Fingers set the wavelength of a bench spectrophotometer with this control, and careless ones put 0.5 N·m on it. It sits on a 26 mm metal hub whose top face is 14 mm above the floor of a recess, with three M3 threads on a 19 mm circle and a 6 mm shaft standing 2 mm proud; round the hub rises a curb, 33.5 mm across and 8.3 mm high, which keeps spilled liquid out as long as drips land outside it, and a scale window begins 31 mm from the axis. A separate cap, 37.2 mm across and 2 mm thick, hides the screws: its two opposite hooks, 4 mm wide, with their outer faces 16 mm from the axis, one in line with a thread, catch 6 mm below its underside, and a technician pries it up midway between them. Plan for 3,000 a year.

Grip, a drip edge and hidden screws shape this part, which is moulded in black ABS. The body is 43 mm across and 20 mm high, so 0.5 N·m takes 500 / 21.5 = 23 N at the rim. Twenty-four flutes, 0.6 to 0.8 mm deep, give hold. They run out at the top and widen upward, so the mould opens without slides.

The skirt ends 2 mm above the recess floor and overlaps the curb by 6.3 mm, so liquid running down the knob drips outside it. Its 38 mm inside clears the curb by about 2 mm.

A 2.5 mm web rests on the hub and has three 3.4 mm screw holes. The screws share 500 / 9.5 = 53 N. Two slots of 2.5 x 4.3 mm let the cap's hooks through to catch under the web. The cap lies flush in a seat 38 mm wide and 2 mm deep, its ledge notched for the blade.

Left unsealed, the top lets liquid in. A spill on it passes the 0.4 mm gap round the cap and the pry notch, then drops through the hook slots. These end 16.05 mm from the axis, 0.7 mm inside the curb's outer edge, so the liquid can run into the instrument. Once the cap is on, the whole gap and the notch are therefore filled flush with neutral-cure silicone, a non-sag paste because the notch has no floor. Cap and knob turn together, so use doesn't strain the seal. A technician cuts it to pry the cap off and must renew it afterwards, or the top leaks again.

The part in CadQuery (millimetres):

```python
"""Knob, upright: z = 0 is the skirt's lower edge, 2 mm above the recess floor. Only KNOB_Z and WEB_Z count from the bench."""

from math import cos, radians, sin, tan
import cadquery as cq


def slope(angle):
    return tan(radians(angle))


def polar(radius, angle):
    return (radius * cos(radians(angle)), radius * sin(radians(angle)))


M3_CLEAR = 3.4
SKIN = 2.5
KNOB_D, KNOB_Z, KNOB_H, CAP_D, CAP_T, FLUTES = 43, 126, 20, 38, 2, 24
WEB_Z, HOOK_R, HOOK_W, PRY_W = 138, 16, 4, 4
SHAFT_D = 6
HUB_PCD = 19
HUB_HOLES = [polar(HUB_PCD / 2, a) for a in (60, 180, 300)]


def peg(d, z0, z1, draft=0.0):
    """A round peg on the z axis, d across at z0, that narrows by draft toward z1."""
    return turned((0, z0), (d / 2, z0), (d / 2 - abs(z1 - z0) * slope(draft), z1), (0, z1))


def turned(*corners):
    """A solid of revolution through corners (r, z)."""
    return cq.Workplane("XZ").polyline(corners).close().revolve(360, (0, 0, 0), (0, 1, 0))


web = WEB_Z - KNOB_Z

# bead at the rim
bead = (
    turned((0, 0), (KNOB_D / 2 + 0.6, 0), (KNOB_D / 2 + 0.5, 2), (KNOB_D / 2 - 1, 3.5), (0, 3.5))
    .edges("%CIRCLE")
    .edges(">>Z[1]")
    .fillet(1.5)
)

flute = peg(4.4, 6, KNOB_H, -2).val()
flutes = (
    cq.Workplane("XY")
    .polarArray(KNOB_D / 2 + 1.4, 0, 360, FLUTES)
    .eachpoint(lambda loc: flute.moved(loc))
)

# screwed to a metal hub
hub_holes = (
    cq.Workplane("XY", origin=(0, 0, web))
    .pushPoints(HUB_HOLES)
    .circle(M3_CLEAR / 2)
    .extrude(KNOB_H - web)
)

# for the cap's hooks
hook_slots = (
    cq.Workplane("XY", origin=(0, 0, web))
    .polarArray(HOOK_R - 1.2, 0, 360, 2)
    .rect(2.5, HOOK_W + 0.3)
    .extrude(KNOB_H - web)
)

# no ledge under the cap's pry notch
pry_relief = (
    cq.Workplane(cq.Plane((0, 0, KNOB_H - CAP_T), (1, 0, 0), (0, 0, -1)))
    .rect(PRY_W + 1, CAP_D - 0.6)
    .extrude(KNOB_H - CAP_T - web - SKIN, taper=1)
)

result = (
    peg(KNOB_D, 0, KNOB_H, 1.5)
    .edges(">Z")
    .fillet(1)
    .union(bead)
    .cut(flutes)
    .cut(peg(KNOB_D - 2 * SKIN, 0, web, 2))
    .cut(peg(CAP_D - 2, KNOB_H, web + SKIN, 1))
    .cut(peg(CAP_D, KNOB_H, KNOB_H - CAP_T))  # silicone fills the gap round the cap, against spills
    .cut(peg(SHAFT_D + 0.1, web, KNOB_H))
    .cut(hub_holes)
    .cut(hook_slots)
    .cut(pry_relief)
)
```
